On a wax mill's lower shaft, the roller is moved sideways by small amounts to line up its pattern, and then clamped. A nut at each end does both, so 1,200 a year.

The shaft thread is M40 × 1.5, zinc-plated steel. The nut bears on the aluminium roller's flat end face, which starts at 43 mm diameter. The roller is 86 mm across, and the nut should stay below 80 mm to keep clear of the wax. Lengthwise there is 55 mm between roller and bearing at the tightest setting.

The owner turns the nut with a hand tool from the side, through the open frame. It must then hold its position against vibration and reversing, without harming the thread, since it will be reset many times. Soapy water drips on it all season.

Dripping soapy water and frequent resetting point to stainless steel. Grade 303 turns and threads easily, and it won't rust onto the shaft.

The ring is 58 mm outside and 12 mm thick, which gives eight turns of the 1.5 mm thread. Its face covers a band from 43 mm to about 57 mm on the roller's end, wide enough not to dent the aluminium.

Four notches, 6 mm wide and 3 mm deep, take a hook spanner from the side. A quarter turn moves the roller 0.375 mm, so fine setting is easy.

For locking, a radial M6 hole takes a short set screw with a brass tip. The brass presses on the thread without bruising it. The hole sits midway between two notches, where the wall is a full 9 mm, so an 8 mm screw stays below the surface.

The part in FreeCAD (millimetres):

```python
"""Ring nut."""

import math

import FreeCAD as App
import Part
from FreeCAD import Vector

EDGE = 0.5
THREAD_D = 40
RING_NUT_D, RING_NUT_T, NOTCH_W, NOTCH_DEPTH = 58, 12, 6, 3
LOCK_TURN = 45


def ring(outer, bore, length, edge=EDGE):
    body = Part.makeCylinder(outer / 2, length).cut(Part.makeCylinder(bore / 2, length))
    circles = [e for e in body.Edges if isinstance(e.Curve, Part.Circle)]
    return body.makeChamfer(edge, circles)


def lock_seat(r):
    """At that radius on the line of a ring nut's locking screw, Z outward."""
    turn = math.radians(LOCK_TURN)
    x, y = math.cos(turn), math.sin(turn)
    return App.Placement(
        Vector(r * x, r * y, RING_NUT_T / 2),
        App.Rotation(Vector(0, 0, 1), Vector(x, y, 0)),
    )


notch = Part.makeBox(
    2 * NOTCH_DEPTH,
    NOTCH_W,
    RING_NUT_T,
    Vector(RING_NUT_D / 2 - NOTCH_DEPTH, -NOTCH_W / 2, 0),
)
notches = [notch.rotated(Vector(0, 0, 0), Vector(0, 0, 1), 90 * i) for i in range(4)]

lock_hole = Part.makeCylinder(3, RING_NUT_D)  # M6
lock_hole.Placement = lock_seat(0)

nut = ring(RING_NUT_D, THREAD_D, RING_NUT_T).cut(notches).cut(lock_hole)

result = nut
Part.show(result)
```
